- Outer segment of a robot's finger; the same part serves all fingers and both thumbs. Ten per robot, 1,000 a year, white.
- Datum: middle of the joint pin, with the pin along x, z toward the tip and y to the palm side.
- Joint pin: 2 × 16 mm steel. It must sit fast here and turn in the inner segment.
- The inner segment's tongue fills x = −4 to 1.8.
- A 1.6 mm wire link bends this segment. It runs at x = 2.7 and turns outward with a 2.4 mm bend, ending at x = 7.8. Its end pivots at y = 6.1, z = 2.2.
- Load: 10 N at the tip, which puts 92 N in the wire.
- The next finger stands 22 mm away.
- The tip should reach about 50 mm from the pin.
- Children hold it.

A thousand identical small parts a year justify a mould, and ABS comes out white without paint.

The segment is 16 mm wide, leaving 6 mm to the next finger, or 5.5 mm at the wire's pad, and up to 19 mm deep. Its rounded end bends 7° toward the palm and reaches about 49 mm.

At the joint it is a fork. The cheeks take the pin in 1.95 mm holes, so that it presses in. The slot is 0.5 mm wider on the wire's side, because the wire's bend needs room before it enters the cheek. There it pivots in a 1.8 mm hole and bears on about 2.7 × 1.6 mm: 92 N gives some 21 MPa, below the yield of ABS.

The cheek is rounded there, and alone it would leave the wire's cut end bare: 0.5 mm would stand out at its middle and 1.3 mm on the palm side, where it can scratch a child. So a round pad about this hole, 5 mm across with a rounded edge, reaches out to x = 8.5. The wire ends 0.7 mm below the pad's face. A push from the side can slide the segment about 0.4 mm along the wire before the bend stops it, and the end then still lies 0.3 mm deep; a pad that kept within the 16 mm width would let it out.

Behind the fork the segment is hollow almost to the tip, which avoids a thick core that would sink as it cools. Fork and hollow both open toward the joint, so a single slide with about 0.9° of draft on the fork forms them together.

CAD program (CadQuery, mm):

```python
"""Fingertip."""

import math
import cadquery as cq

FAR = 700  # reach of cutting bodies
FINGER_D = 19
MIDDLE_LENGTH = 23
TIP_LENGTH = 26
TIP_BEND = 7
FINGER_WIDTH = 16
FORK = 4.2
DRAFT = 1
PIN_SEAT = 1.95
WIRE_D = 1.6
WIRE_ARM = 6.5
WIRE_ANGLE = 20
BEND_ROOM = 0.5
WIRE_PAD = (5, 8.5, 0.8)  # keeps the wire's cut end off the skin: diameter, reach in x, rounding of its edge


def polar(r, angle):
    return r * math.cos(math.radians(angle)), r * math.sin(math.radians(angle))


def oblong(width, height, radius):
    return cq.Sketch().rect(width, height).vertices().fillet(radius).reset()


def capsule(r, length):
    """A round-ended bar from the origin up z."""
    return (
        cq.Workplane("YZ")
        .moveTo(0, -r)
        .threePointArc(polar(r, -45), (r, 0))
        .lineTo(r, length)
        .lineTo(0, length)
        .close()
        .revolve(360, (0, 0, 0), (0, 1, 0))
    )


WIRE_EYE = polar(WIRE_ARM, WIRE_ANGLE)  # (y, z) in the fingertip, from its joint


def fingertip_core(reach=30):
    """The fork of a fingertip and the hollow behind it."""
    r, slope = FINGER_D / 2, math.tan(math.radians(DRAFT))
    mouth, floor = FORK + reach * slope, FORK - r * slope + 0.1
    fork = (
        cq.Workplane("XZ")
        .polyline([(mouth + BEND_ROOM, -reach), (floor + BEND_ROOM, r), (-floor, r), (-mouth, -reach)])
        .close()
        .extrude(r + 1, both=True)
    )
    hollow = (
        cq.Workplane("XY")
        .placeSketch(
            oblong(8, 14, 3).moved(cq.Location(cq.Vector(0, 0, r))),
            oblong(7.2, 9, 2.5).moved(cq.Location(cq.Vector(0, 2, MIDDLE_LENGTH + TIP_LENGTH - 4))),
        )
        .loft(ruled=True)
    )
    return fork.union(hollow)


r = FINGER_D / 2
pad_d, pad_x, pad_edge = WIRE_PAD
pad = (
    cq.Workplane("YZ")
    .center(*WIRE_EYE)
    .circle(pad_d / 2)
    .extrude(pad_x)
    .faces(">X")
    .edges()
    .fillet(pad_edge)
)
nail = (
    capsule(r - 1.2, TIP_LENGTH - r + 4)
    .rotate((0, 0, 0), (1, 0, 0), 180)
    .translate((0, 0, TIP_LENGTH - r + 1))
    .rotate((0, 0, 0), (1, 0, 0), -TIP_BEND)
    .translate((0, 0, MIDDLE_LENGTH))
)
pin = cq.Workplane("YZ").circle(PIN_SEAT / 2).extrude(FINGER_D, both=True)
wire = cq.Workplane("YZ").center(*WIRE_EYE).circle((WIRE_D + 0.2) / 2).extrude(FINGER_D)

result = (
    capsule(r, MIDDLE_LENGTH)
    .faces(">Z")
    .edges()
    .fillet(2)
    .union(nail)
    .intersect(cq.Workplane("XY").box(FINGER_WIDTH, FAR, FAR))
    .union(pad)
    .cut(fingertip_core())
    .cut(pin)
    .cut(wire)
)
```
